Two of these stand face to face on a base and carry the servo that lifts a camera arm in a model aeroplane, so 600 are needed a year. Measured from the servo's output axis, the top of the 2.4 mm thick base lies 8 mm below, with slots 5.2 mm long at x = −5.5 and 18.5 that take both pieces in a width of 5.0 mm. The servo case is 23 × 12.2 mm, centred at x = 5.8, and must go in from above; its ears rest on one face, with 2 × 7 mm tapping screws through 2.5 mm thick ears at x = −8.2 and 19.8. A cross member of the arm comes down to 5.8 mm above the axis at x = 22.6 to 25. Stall torque is 0.18 N m, and the motor shakes everything.

Stall torque pushes the ear screws, 28 mm apart, sideways with only 0.18/0.028 = 6.4 N each, but vibration works at their threads, so thread depth matters more than outline. A 7 mm screw leaves 4.5 mm below the ear, and two 2.4 mm plies give 4.8 mm to hold it.

Each ply is laser-cut ABS, which bonds to its twin and to the base with solvent. The 1.5 mm pilot holes are drilled for the tapping screws.

The window has 0.5 mm play on the case. The top edge stops at 4.5 mm, below the window's upper limit of 6.35, so the window becomes an open U and the servo drops in from above. That height also passes 1.3 mm under the arm's cross member.

Two 5 mm tabs, 24 mm apart, hold the foot: 0.18/0.024 = 7.5 N at each, shared by both plies. A strip 1.65 mm high joins the two posts below the servo.

CAD program (CadQuery, mm):

```python
"""Retract bracket."""

import cadquery as cq

SHEET = 2.4  # 3/32 inch haircell ABS
TAB_LEAD = 0.3  # chamfer on a tab's tip
BOND_TAB = 5  # tabs that are cemented into the base
SERVO_LENGTH, SERVO_WIDTH = 23, 12.2
SERVO_AXIS = 5.7  # from the end where the lead leaves
SERVO_MID = SERVO_AXIS - SERVO_LENGTH / 2
EAR_PITCH = 28
EAR_X = (SERVO_MID - EAR_PITCH / 2, SERVO_MID + EAR_PITCH / 2)
WINDOW_PLAY = 0.5
PILOT = 1.5
BASE_TOP = -8  # the bracket's foot stands here
BASE_FRONT = -10.5
BRACKET_REAR, BRACKET_TOP = 24.5, 4.5
BRACKET_TABS = (-5.5, 18.5)


def tabs(width):
    """The tabs below the bracket's foot, with a lead-in at their tips."""
    return (
        cq.Workplane("XY", origin=(0, BASE_TOP - SHEET, 0))
        .pushPoints([(x, 0) for x in BRACKET_TABS])
        .box(width, SHEET, SHEET, centered=(True, False, False))
        .edges("|Z and <Y")
        .chamfer(TAB_LEAD)
    )


def servo_window(way=1):
    """The window for a 23 x 12.2 micro servo whose lead points along way."""
    return cq.Workplane("XY", origin=(way * SERVO_MID, 0, 0)).box(
        SERVO_LENGTH + WINDOW_PLAY, SERVO_WIDTH + WINDOW_PLAY, SHEET, centered=(True, True, False)
    )


result = (
    cq.Workplane("XY", origin=(BASE_FRONT, BASE_TOP, 0))
    .box(BRACKET_REAR - BASE_FRONT, BRACKET_TOP - BASE_TOP, SHEET, centered=False)
    .edges("|Z and >Y")
    .fillet(2)
    .cut(servo_window(-1))
    .union(tabs(BOND_TAB))
    .faces(">Z")
    .workplane(origin=(0, 0, 0))
    .pushPoints([(-x, 0) for x in EAR_X])
    .hole(PILOT)
)
```
